The part joins an exoskeleton's shank to its knee and takes the push of the strut that locks it. Datum: the knee axis in the leg's middle plane, shank upright; x forward, y up.

- Knee: a 12 mm pin in a fork 25.4 mm wide, with two flanged bushes, 14 mm outside, flange 1 mm thick. The fork's web fills the corner ahead of x = 22 and above y = 17 on the straight leg.
- Strut: an 8 mm pin at (−20.5, −56.4) in a fork 15 mm wide, with bushes 10 mm outside, flange 1 mm thick. The fork is 23 mm deep from the pin, in a head 20 mm from front to back. The strut leans back from the shank's upright by 9° at 10° of bend and by 117° at 120°.
- Shank tube: inner face 26.35 mm outboard, holes for 8 mm spigots at x = 15, y = −48, −78 and −108.
- Bend runs from 10° to 120°. The 10° stop must be adjustable; it meets a 5 mm thick pad under the web, 33 mm ahead.
- Deep squat: strut 4.7 kN, knee pin 4.4 kN, and 157 N m into the shank. Each step: 480 N down the leg and 70 N m sideways at the knee.
- 40 a year, outdoors.

Three joints lie almost in one plane, so the lever is a 12.7 mm blade of 7075-T6, milled from plate in three set-ups and anodised. Flanged bushes bring it to 14.7 mm in the strut's 15 mm fork.

At the knee a boss widens the blade to 23.2 mm. With its flanges that leaves 0.1 mm a side in the fork, and room for two long bushes. These stand 15.2 mm apart, so a step puts 70 / 0.0152 + 240 = 4.8 kN on the worse one: 50 MPa over 12 × 8 mm. In a squat each bears 2.2 kN. 

The shank's 157 N m is taken by the outer two of three 8.2 mm holes, 60 mm apart: 2.6 kN each. Spacers bridge the 20 mm to the tube.

Ahead of the hub a short nose carries the stop screw. Its M6 hole is square to the pad at 10°, and turning the screw sets the straight leg. The edge behind the hub is hollowed round the strut's head.

The part in FreeCAD (millimetres):

```python
"""Knee lever. Carries the shank, the strut's lower pin behind the knee and the stop screw in front of it."""

import math
import FreeCAD as App
import Part
from FreeCAD import Vector

BLADE = 12.7  # the lever's thickness
LENGTH_HOLE, LENGTH_PITCH = 8.2, 15  # holes for the spacers' 8 mm spigots; pitch of the shank tube's holes
LEAD_IN = 0.5
KNEE_RANGE = (10, 120)  # the stop is short of dead centre: at toe-off the boot folds the knee from there with 53 N, and from 15 with 32
PIN = 12
STRUT_PIN = 8
BUSH_WALL = 1
THIGH_WIDE = 25.4
KNEE_HUB, KNEE_BOSS, KNEE_HUB_WIDTH = 15, 11, THIGH_WIDE - 2 * BUSH_WALL - 0.2
KNEE_STOP = 33
KNEE_NOSE = 2
CRANK_RADIUS, CRANK_DROOP = 60, 70  # the strut's lever behind the knee: an arm of 29 on the straight leg, and of 41 on the folded one
SHANK_AHEAD = 15
SHANK_HOLES = [48 + k * LENGTH_PITCH for k in range(20)]  # below the knee
LEVER_BOLTS = SHANK_HOLES[0:5:2]


def turned(point, angle):
    """A point in a plane, turned about the origin."""
    c, s = math.cos(math.radians(angle)), math.sin(math.radians(angle))
    return (point[0] * c - point[1] * s, point[0] * s + point[1] * c)


def heading(a, b):
    """The direction of the tangent from circle a to circle b, each (x, y, radius), that leaves both on its left."""
    return math.degrees(math.atan2(b[1] - a[1], b[0] - a[0]) - math.asin((b[2] - a[2]) / math.dist(a[:2], b[:2])))


def shifted(point, by, angle=0):
    step = turned(by, angle)
    return (point[0] + step[0], point[1] + step[1])


STRUT_FOOT = turned((-CRANK_RADIUS, 0), CRANK_DROOP)
KNEE_STOP_AT = turned((KNEE_STOP, KNEE_NOSE), KNEE_RANGE[0])


def band(*circles):
    """The outline of a band laid anticlockwise round circles (x, y, radius); a negative radius is a hollow, 0 a sharp corner."""
    ways = [heading(a, b) for a, b in zip(circles, circles[1:] + circles[:1])]
    edges = []
    for k, circle in enumerate(circles):
        following, radius = circles[(k + 1) % len(circles)], circle[2]
        sweep_angle = (ways[k] - ways[k - 1]) % 360 - (360 if radius < 0 else 0)
        rim = [Vector(*shifted(circle, (0, -radius), ways[k - 1] + sweep_angle * share), 0) for share in (0, 0.5, 1)]
        if radius:
            edges.append(Part.Arc(*rim).toShape())
        edges.append(Part.LineSegment(rim[2], Vector(*shifted(following, (0, -following[2]), ways[k]), 0)).toShape())
    return Part.Face(Part.Wire(edges))


def seat(diameter, length, edge=LEAD_IN):
    """The room of a reamed hole along Z, about its middle, with a lead-in at each mouth."""
    r, z = diameter / 2, length / 2
    bore = Part.makeCylinder(r, length - 2 * edge, Vector(0, 0, edge - z))
    lower = Part.makeCone(r + edge, r, edge, Vector(0, 0, -z))
    upper = Part.makeCone(r, r + edge, edge, Vector(0, 0, z - edge))
    return bore.multiFuse([lower, upper])


def bush_seat(shaft, length):
    """Its lead-ins clear the bends under the bushes' flanges."""
    return seat(shaft + 2 * BUSH_WALL, length, BUSH_WALL)


def knee_lever_outline():
    tip = KNEE_STOP + 7
    throat = (-17.5, -35.5, -6)  # round the strut's head
    nose = [(*turned(circle, KNEE_RANGE[0]), circle[2]) for circle in ((tip - 5, -13, 5), (tip - 1, KNEE_NOSE - 1, 1), (21, KNEE_NOSE + 5, -5))]
    return band((0, 0, KNEE_HUB), throat, (*STRUT_FOOT, 9), (-18, -87, -20), (SHANK_AHEAD, -LEVER_BOLTS[-1], 10),
                (SHANK_AHEAD + 32, -34, -20), *nose)


KNEE_STOP_HOLE = 17

lever = knee_lever_outline().translated(Vector(0, 0, -BLADE / 2)).extrude(Vector(0, 0, BLADE))
lever = lever.fuse(Part.makeCylinder(KNEE_BOSS, KNEE_HUB_WIDTH, Vector(0, 0, -KNEE_HUB_WIDTH / 2))).removeSplitter()
lever = lever.cut(bush_seat(PIN, KNEE_HUB_WIDTH))
lever = lever.cut(bush_seat(STRUT_PIN, BLADE).translated(Vector(*STRUT_FOOT, 0)))
for down in LEVER_BOLTS:
    lever = lever.cut(Part.makeCylinder(LENGTH_HOLE / 2, BLADE + 2, Vector(SHANK_AHEAD, -down, -BLADE / 2 - 1)))
stop_way = Vector(*turned((0, -1), KNEE_RANGE[0]), 0)
lever = lever.cut(Part.makeCylinder(3, KNEE_STOP_HOLE, Vector(*KNEE_STOP_AT, 0), stop_way))  # tapped M6

result = lever.removeSplitter()
Part.show(result)
```
